Under each side of a drone's wing runs a beam that carries two lift rotors and half the tail. Positions are fore and aft of the forward of two wing saddles, which stand 76 mm apart. The rotor brackets are centred 546 mm ahead and behind, and the front one ends at 578 mm. Each rotor lifts with up to 170 N. The tail's socket stops the beam at 1,030 mm behind, with an M4 lock screw from below at 1,005 mm. Each rotor bracket also has an M4 lock screw from the side: on both beams the front one comes from the right and the rear one from the left. Leads enter from above at 42 and 19 mm ahead and 30 mm behind, leave upward at 463 mm each way, and need 13 mm inside a rubber or nylon lining. Clamps will be bored to suit. 200 are needed a year.

Leads have to run inside and clamps have to grip outside, so this is a round tube. I choose drawn 7075-T6, 40 mm across with a 1 mm wall, sawn to 1,608 mm, drilled in a jig and painted. It weighs 0.55 kg.

One rotor at 170 N bends it with about 90 N m at the entry hole 19 mm ahead, the most heavily loaded one. With the hole taken out of the section that is about 116 MPa nominal, and three times as much at the hole's edge is still below yield. Stiffness decides the diameter: the rotor end tilts by 0.9 degrees, where a 30 mm tube of the same wall would tilt by 2.1.

The five cable holes are 16 mm, through the top wall only, which leaves room for a lining. Three 4.2 mm holes take the tips of the lock screws.

The model, in CadQuery:

```python
"""Boom."""

import cadquery as cq

BOOM = (40, 1)
BOOM_X = (-578, 1030)
BOOM_PORT = 16
POWER_PLUGS_X = (-42, -19)
SIGNAL_PLUG_X = 30
UNIT_X = 546
ESC_X = 463
FOOT_LOCK_X = 1005
LOCK_D = 4.2


def boom_ports():
    return [(x, 0) for x in (-ESC_X, *POWER_PLUGS_X, SIGNAL_PLUG_X, ESC_X)]


boom = (
    cq.Workplane("YZ")
    .workplane(offset=BOOM_X[0])
    .circle(BOOM[0] / 2)
    .circle(BOOM[0] / 2 - BOOM[1])
    .extrude(BOOM_X[1] - BOOM_X[0])
)
ports = cq.Workplane("XY").pushPoints(boom_ports()).circle(BOOM_PORT / 2).extrude(BOOM[0])
boom = boom.cut(ports)

# the tail's lock screw
foot_lock = cq.Workplane("XY").center(FOOT_LOCK_X, 0).circle(LOCK_D / 2).extrude(-BOOM[0])
boom = boom.cut(foot_lock)

# the motor brackets' lock screws
for x, depth in ((-UNIT_X, -BOOM[0]), (UNIT_X, BOOM[0])):
    boom = boom.cut(cq.Workplane("XZ").center(x, 0).circle(LOCK_D / 2).extrude(depth))

result = boom
```
